In a 1000 V DC disconnector, this disc carries the moving contacts. Catches hold it while a spring is wound to 1.5 N m, then it snaps through 45°. Datum: switch axis, y up, depths behind the mounting face, mm.

- Catches: noses 6.5° above horizontal, left and right. They drop to radius 16 and are lifted to 18.7. One must hold at each end of travel.
- Spring: 19.2 outside, legs pointing down at x ±8.5, reaching 14 below the axis.
- Loading disc: face 6.9 deep, cup to radius 12.8. Its dog, a 50° arc about +y at radius 10.2 to 12.6, reaches 19.6 deep. It must swing 40° freely, then push.
- Contact rod: 8 square, corners cut 1.4; head 16 x 5.2 x 1.2, level at mid-travel, front 17.6 deep.
- Partition: 20 to 22.5 deep, bore 12.2. First rotor starts 21.7 deep.
- Stops: below the axis, from radius 19.3 outward, for a 6 mm lug.

Flame class V-0, −20 to 50 °C, 30,000 yearly.

The disc links a knob mechanism to live contacts, so it is moulded in an insulating plastic, PBT-GF30 of class V-0. Moulding also forms tooth, cup and slot in one shot.

Its edge is 16 in radius at the top and 18.1 below. The two steps between are the teeth, placed so that a catch drops in behind one at each end of travel with 0.5° to spare. A lifted catch clears them by 0.6. Holding 1.5 N m at radius 17 takes 88 N, which is 88/(2.1 × 2.2) = 19 MPa on the tooth.

A cup of radius 13.2 to 15.6 stands round the loading disc's cup with 0.5 between them. The edges of its window take the spring's legs.

The slot for the dog spans 130°, that is 50° plus 40° free on each side. Its ends let the hand break stuck contacts loose, but not open them: the knob turns 45°, so the dog pushes for only the last 5°, and the spring must do the rest.

A 12 mm hub runs in the partition and meets the first rotor. The rod passes through it, its head sunk flush.

CAD program (build123d, mm):

```python
"""Indexing disc at mid-travel. z = 0 is the face that its cup stands on, 17.6 behind the mounting face, and z points toward that face."""

import math
from build123d import *

SIDES = (-1, 1)
FOOT = (Align.CENTER, Align.CENTER, Align.MIN)
DRAFT = 1
RIB_DRAFT = 0.6
GATE_ROOM = 0.6  # left free beside the stub of a gate


def row(count, pitch, middle=0):
    return [middle + pitch * (k - (count - 1) / 2) for k in range(count)]


def slope(degrees):
    return math.tan(math.radians(degrees))


def polar(r, degrees):
    return r * math.cos(math.radians(degrees)), r * math.sin(math.radians(degrees))


def corner_angle(a, b, opposite):
    """The angle between the sides a and b of a triangle."""
    return math.degrees(math.acos((a**2 + b**2 - opposite**2) / (2 * a * b)))


def sag(x, radius):
    """How far an arc has left its tangent, x from the apex."""
    return math.copysign(abs(radius) - math.sqrt(radius**2 - x**2), radius)


KNOB_TURN = 45
SWITCH_PLAY = 0.2
SNAP_BOX, PARTITION_T, DECK, DECK_WALL, POLES = 20, 2.5, 7.5, 1.6, 6
HUB = 12
DISC_T, LOADER_CUP, INDEXER_CUP, CUP_DEPTH = 2.2, (10, 12.8), (13.2, 15.6), 10.5  # the cups' radii
BASE_R = 16
TOOTH_R = 18.1
CAM_R = 18.7
BACKLASH = 0.5
STOP_LUG = (6, 22.5)
DOG_ARC, DOG_FREE = 50, 40  # once the catch is off, the hand drives stuck contacts directly
PIVOT_R = 22.4
PIVOT_ANGLE = 45
CATCH_REACH = 14
SNAP_WIRE = 2.2
SNAP_COIL_R = 8.5
ROD = 8
ROD_CORNER = 1.4
ROD_HEAD = (16, 1.2)
INDEXER_Z = SWITCH_PLAY + DISC_T - SNAP_BOX
KNIFE_Z = (DECK + DECK_WALL) / 2
DECKS = [-SNAP_BOX - PARTITION_T - DECK * (k + 1) for k in range(POLES)]


def rounded(w, h, r, at=(0, 0)):
    with BuildSketch() as s:
        with Locations(at):
            RectangleRounded(w, h, r) if r else Rectangle(w, h)
    return s.sketch


def span(x0, x1, y0, y1, r=0):
    return rounded(abs(x1 - x0), abs(y1 - y0), r, ((x0 + x1) / 2, (y0 + y1) / 2))


def polygon(*points):
    area = sum(a[0] * b[1] - a[1] * b[0] for a, b in zip(points, points[1:] + points[:1]))
    with BuildSketch() as s:
        Polygon(*(points if area > 0 else points[::-1]), align=None)
    return s.sketch


def block(w, h, r, height, draft=DRAFT):
    """A drafted block that stands on z = 0."""
    lean = height * slope(draft)
    with BuildPart() as p:
        with BuildSketch():
            add(rounded(w, h, r))
        with BuildSketch(Plane.XY.offset(height)):
            add(rounded(w - 2 * lean, h - 2 * lean, r and r - lean))
        loft(ruled=True)
    return p.part


def post(d, height, draft=DRAFT):
    with BuildPart() as p:
        Cone(d / 2, d / 2 - height * slope(draft), height, align=FOOT)
    return p.part


def discs(points, d):
    with BuildSketch() as s:
        with Locations(*points):
            Circle(d / 2)
    return s.sketch


NOSE_ANGLE = PIVOT_ANGLE - corner_angle(PIVOT_R, CAM_R, CATCH_REACH)


def disc_outline(top_r, reach, ramp):
    """A base circle with a stop lug toward -y and a raised sector about it, whose top ends reach degrees past a catch's nose."""
    top, foot = polar(top_r, NOSE_ANGLE + reach), polar(BASE_R, NOSE_ANGLE + reach + ramp)
    with BuildSketch() as s:
        with BuildLine():
            ThreePointArc((-top[0], top[1]), (0, -top_r), top)
            ThreePointArc(foot, (0, BASE_R), (-foot[0], foot[1]))
            for side in SIDES:
                flank = [(side * x, y) for x, y in (top, polar((top_r + BASE_R) / 2, NOSE_ANGLE + reach + ramp / 2), foot)]
                ThreePointArc(*flank) if ramp else Line(*flank[::2])
        make_face()
        add(span(-STOP_LUG[0] / 2, STOP_LUG[0] / 2, -STOP_LUG[1], 0, 0.5))
    return s.sketch


def spring_cup(inside, outside):
    """A wall round the snap spring, with a window toward -y whose edges both legs press on."""
    with BuildPart() as p:
        add(post(2 * outside, CUP_DEPTH, RIB_DRAFT))
        add(post(2 * inside, CUP_DEPTH, -RIB_DRAFT), mode=Mode.SUBTRACT)
        with Locations((0, -outside)):
            add(block(2 * SNAP_COIL_R + SNAP_WIRE, 2 * outside, 0, CUP_DEPTH, -0.5), mode=Mode.SUBTRACT)
        split(bisect_by=Plane((0, 1 - outside + sag(SNAP_COIL_R + SNAP_WIRE / 2, outside), 0), z_dir=(0, 1, -slope(DRAFT))))
    return p.part


def dog_sector(arc, grow):
    """A part of the loading disc's cup, about +y."""
    with BuildSketch() as s:
        Circle(LOADER_CUP[1] + grow)
        Circle(LOADER_CUP[0] - grow, mode=Mode.SUBTRACT)
        add(polygon((0, 0), *[polar(2 * BASE_R, angle) for angle in row(3, arc / 2, 90)]), mode=Mode.INTERSECT)
    return s.sketch


def rod_section(play=0):
    with BuildSketch() as s:
        Rectangle(ROD + play, ROD + play)
        chamfer(s.vertices(), ROD_CORNER)
    return s.sketch


def rod_head(play=0, ends=0):
    return rounded(ROD_HEAD[0] + 2 * ends, ROD + play - 2 * ROD_CORNER, 0)


foot = DECKS[0] + KNIFE_Z + DECK / 2 - INDEXER_Z  # the hub reaches through the partition to the first rotor
with BuildPart() as p:
    extrude(disc_outline(TOOTH_R, KNOB_TURN / 2 - BACKLASH, 0), -DISC_T)
    add(spring_cup(*INDEXER_CUP))
    extrude(discs([(0, 0)], HUB), foot)
    extrude(dog_sector(DOG_ARC + 2 * DOG_FREE, SWITCH_PLAY / 2), -DISC_T, mode=Mode.SUBTRACT)
    extrude(rod_section(SWITCH_PLAY / 2), foot, mode=Mode.SUBTRACT)
    extrude(rod_head(SWITCH_PLAY / 2, GATE_ROOM), -ROD_HEAD[1], mode=Mode.SUBTRACT)

result = p.part
```
